Three concentric steel tubes drive a robot's wrist, and this is the gear wheel of the middle one. One per robot, 150 a year.

Positions run forward along the common axis from z = 0:
- The inner tube's bearing, 80 × 100 × 10, lies at z = 0 to 10. Its outer ring turns with this wheel and is slid in at assembly with retaining compound.
- The middle tube is 95.02 mm outside and 90 mm inside, and starts at z = 13.
- The next bearing's inner ring sits on that tube from z = 45. It may be touched only below 103.5 mm diameter.
- The pinion has 22 teeth of module 2, 90 mm off the axis. Its two halves mesh at z = 0 to 14 and 17.3 to 23.8.

The wheel passes 60 N m rated and 181 N m peak to the tube, reversing, in grease, with no slip.

At 90 mm centre distance a 22-tooth pinion needs a wheel of 68 teeth. They are 24 mm wide, which covers both pinion halves. The wheel is 42CrMo4, turned, hobbed and hardened, and its bores are ground afterwards so that they run true.

The inner tube's bearing sits under the teeth in a 100.04 mm bore, which saves its width in length. A lip of 92 mm bore, from z = 10 to 13, stops the bearing on one side and the tube's end on the other.

The tube is held by a shrink fit, 94.94 mm on 95.02 over 32 mm. A key would cut into a wall of only 2.5 mm. At about 7.5 MPa and friction 0.12 the fit holds 7.5 × π × 95 × 32 × 0.12 × 47.5 mm ≈ 400 N m, over twice the peak.

Ahead of the teeth the hub drops to 114 mm, below the root circle, so the hob runs out. It ends at 103 mm, to touch only the next bearing's inner ring.

The part in build123d (millimetres):

```python
"""Bend wheel, on the middle tube. It is drawn from z = 465, which is the brief's z = 0."""

from functools import cache
from itertools import pairwise
from math import acos, cos, degrees, pi, radians, sin, tan
from typing import NamedTuple
from build123d import *

LEAD_IN = 0.5  # chamfer at each seat and shoulder
PLAY = 0.04
SHRINK_FIT = 0.06


def polar(r, angle, centre=(0, 0)):
    return (centre[0] + r * cos(radians(angle)), centre[1] + r * sin(radians(angle)))


def machine(cuts):
    """Takes machined features from the piece that is being built."""
    for cut in cuts:
        if solids := cut.solids():
            add(solids, mode=Mode.SUBTRACT)


class Turned(NamedTuple):
    """A piece for the lathe: outside and inside as (diameter, z) with z rising; grooves as (from diameter, to diameter, z0, z1)."""
    outside: list
    inside: list = ()
    grooves: list = ()

    def section(self):
        """The half section, outside first, with a lead-in on every square edge."""
        inside = self.inside or [(0, self.outside[0][1]), (0, self.outside[-1][1])]
        corners = [Vector(d / 2, z) for d, z in [*self.outside, *inside[::-1]]]
        corners = [b for a, b in pairwise([corners[-1], *corners]) if (a - b).length > 1e-6]
        points = []
        for a, b, c in zip([corners[-1], *corners], corners, [*corners[1:], corners[0]]):
            square = (b - a).normalized().cross((c - b).normalized()).Z > 0.999 and b.X > 0
            ends = [b + (p - b).normalized() * LEAD_IN for p in (a, c)] if square else [b]
            points += [(round(2 * p.X, 3), round(p.Y, 3)) for p in ends]
        return points


def steps(z, *lands):
    """(diameter, z) points of a stepped shaft or bore that starts at z, from (diameter, z at which it ends)."""
    starts = [z, *(end for _, end in lands)]
    return [point for (d, end), start in zip(lands, starts) for point in ((d, start), (d, end))]


def turned(blank, cuts=(), less=()):
    with BuildPart() as piece:
        with BuildSketch(Plane.XZ):
            Polygon(*[(d / 2, z) for d, z in blank.section()], align=None)
            for d0, d1, z0, z1 in blank.grooves:
                with Locations(((d0 + d1) / 4, (z0 + z1) / 2)):
                    Rectangle(abs(d1 - d0) / 2, z1 - z0, mode=Mode.SUBTRACT)
        revolve(axis=Axis.Z)
        if less:
            add(less, mode=Mode.SUBTRACT)
        machine(cuts)
    return piece.part


PRESSURE_ANGLE = 20


def involute(r, pitch_r, angle=PRESSURE_ANGLE):
    """How far, in radians, a flank has wound from the pitch circle to the radius r."""
    roll = [acos(min(pitch_r * cos(radians(angle)) / q, 1)) for q in (r, pitch_r)]
    return tan(roll[0]) - roll[0] - tan(roll[1]) + roll[1]


class Teeth(NamedTuple):
    """Hobbed involute teeth about Z, one of them on +X."""
    module: float
    count: int
    z0: float
    z1: float
    backlash: float = 0.1
    angle: float = PRESSURE_ANGLE

    @property
    def tip(self):
        return self.module * (self.count + 2)

    @property
    def root(self):
        return self.module * (self.count - 2.5)

    def solids(self):
        r = self.module * self.count / 2
        root, base, top = self.root / 2, r * cos(radians(self.angle)), self.tip / 2 + 0.2
        radii = [max(root, base), r, top]
        halves = [degrees((pi * self.module / 2 + self.backlash) / (2 * r) + involute(q, r, self.angle)) for q in radii]
        left, right = ([polar(q, way * a) for q, a in zip(radii, halves)] for way in (1, -1))
        floor = [polar(root, halves[0]), (root, 0), polar(root, -halves[0])]
        edges = [Edge.make_three_point_arc(*points) for points in (left, right, floor)] + [Edge.make_line(left[2], right[2])]
        if base > root:
            edges += [Edge.make_line(floor[0], left[0]), Edge.make_line(floor[2], right[0])]
        gap = Solid.extrude(Face(Wire(edges)), (0, 0, self.z1 - self.z0))
        return [gap.moved(Pos(0, 0, self.z0) * Rot(0, 0, 360 * (k + 0.5) / self.count)) for k in range(self.count)]


HOUSING_FRONT = 400
WHEEL_MODULE = 2
WHEEL_TEETH = 68
WHEELS_AT, WHEEL_FACE, SPUR_BACKLASH = {"twist": 420, "bend": 465, "roll": 510}, 24, 0.05
WHEEL_CUTS = {axis: Teeth(WHEEL_MODULE, WHEEL_TEETH, z, z + WHEEL_FACE, SPUR_BACKLASH) for axis, z in WHEELS_AT.items()}
WHEEL_TIP = WHEEL_CUTS["roll"].tip
WHEELS = {
    "twist": Turned(steps(HOUSING_FRONT, (87, 403), (100, 420), (WHEEL_TIP, 420 + WHEEL_FACE), (100, 462), (87, 465)), steps(HOUSING_FRONT, (80 - SHRINK_FIT, 465))),
    "bend": Turned(steps(465, (WHEEL_TIP, 465 + WHEEL_FACE), (114, 507), (103, 510)), steps(465, (100 + PLAY, 475), (92, 478), (95 - SHRINK_FIT, 510))),
    "roll": Turned(steps(510, (WHEEL_TIP, 510 + WHEEL_FACE), (126, 544), (120, 572)), steps(510, (120 + PLAY, 523), (107, 526), (110 - SHRINK_FIT, 572)))}


@cache
def make_bend_wheel():
    return turned(WHEELS["bend"], [WHEEL_CUTS["bend"]])


result = make_bend_wheel()
```
